This bar is the lowest member of a tube bender's frame and joins it to the pedestal. In mm from the main axis, with y along the bar, it takes a 38 journal at (0, 0), an 18 lever pivot at (-59, 479), and M16 screws at (12, 488) for a tie bolt, (-54, 381) for a wheel steady and (-67.5, 406.4) for a stop. Two M10 screws at (-12, 436) and (-12, 464) hold a guide, and four M16 screws come up through the pedestal's 126 square top, on a 92 square centred at (-35, 95) and turned 4°. The pivot is pulled sideways with up to 8 kN, and a lever presses 4.5 kN on the bar's side at x = 30, y = 446 to 482; an 18 pin, reaching 7 below the top face, sweeps round the pivot at 35.5 radius, from 36° to 152°. We need 500 a year for dry workshops.

The bar has to tie many screws and two bearings together in one plane, so I cut it from 25 mm S355 plate by laser, then drill, bore and tap it. That thickness gives M16 threads about one and a half diameters of length.

The side at x = 30 is straight where the lever presses. The other side widens to x = -105, which takes in the pedestal's outer screws and leaves metal round the stop screw. Without that wing the stop's hole would break through the edge at x = -74.

The pivot's 8 kN acts about 335 mm from the nearest pedestal screws. Across their holes that gives about 53 N/mm², well inside S355.

The far end is notched back to y = 478 between the pivot and the tie bolt. The sweeping pin ends its travel there, and would strike a straight end. Black oxide is enough protection indoors.

CAD program (OpenSCAD, mm):

```openscad
// Lower base bar.

$fn = 96;

BAR = 25;
M6 = 6;
M10 = 10;
M16 = 16;
CAP_HEAD = 24;  // across, M16
STAND_AT = [-35, 95];
STAND_TURN = 4;
SEAT_BOLTS = [92, 92];
PIN_D = 18;
SLEEVE_D = 38;
NEAR = -74;
FAR = 30;
END = 505;
BAR_END = [[FAR, END, 8], [-6, END, 5], [-12, 478, 14], [-39, 478, 6], [-52, 494, 12], [NEAR, 494, 15]];  // the notch clears the sweeping pin
LOWER_NOSE = [[NEAR, -30, 22], [FAR, -30, 29]];
LOWER_WING = [[NEAR, 440, 20], [-105, 380, 20], [-105, 30, 20], [NEAR, 5, 10]];  // over the pedestal
TIE_POST = [12, 488];
PAD_AT = [-54, 381];
PIVOT = [-59, 479];
ROCKER_W = 56;
ROCKER_LIMIT = 105;  // at this angle an arm 56 wide, swinging about the main axis, meets the stop screw's head
STOP_R = 410;
GUIDE_BOLTS = [[-12, 436], [-12, 464]];

function xy(c) = [c[0], c[1]];
function unit(v) = v / norm(v);

// Points of the arc of radius r that rounds corner p between its neighbours a and b.
function corner_arc(a, p, b, r) =
    let (
        u = unit(a - p),
        v = unit(b - p),
        half = acos(u * v) / 2,
        centre = p + unit(u + v) * r / sin(half),
        start = p + u * r / tan(half) - centre,
        from = atan2(start[1], start[0]),
        side = u[1] * v[0] - u[0] * v[1] > 0 ? 1 : -1,
        turn = side * (180 - 2 * half),
        n = ceil($fn * abs(turn) / 360)
    )
    [for (i = [0 : n]) centre + r * [cos(from + turn * i / n), sin(from + turn * i / n)]];

// An outline through corners [x, y, radius].
module rounded(corners) {
    n = len(corners);
    polygon([
        for (i = [0 : n - 1])
            each corner_arc(
                xy(corners[(i + n - 1) % n]),
                xy(corners[i]),
                xy(corners[(i + 1) % n]),
                corners[i][2]
            )
    ]);
}

module holes(d, places) {
    for (place = places)
        translate(place) circle(d = d);
}

module seat_holes() {
    translate(STAND_AT) rotate(STAND_TURN)
        holes(M16, [for (x = [-1, 1], y = [-1, 1]) [x * SEAT_BOLTS[0] / 2, y * SEAT_BOLTS[1] / 2]]);
}

module stop_hole() {
    rotate(ROCKER_LIMIT)
        holes(M16, [[STOP_R, -(ROCKER_W + CAP_HEAD) / 2]]);
}

module bar() {
    linear_extrude(BAR)
        difference() {
            rounded(concat(LOWER_NOSE, BAR_END, LOWER_WING));
            seat_holes();
            holes(M16, [TIE_POST, PAD_AT]);
            stop_hole();
            holes(SLEEVE_D, [[0, 0]]);
            holes(PIN_D, [PIVOT]);
            holes(M10, GUIDE_BOLTS);
        }
}

bar();
```
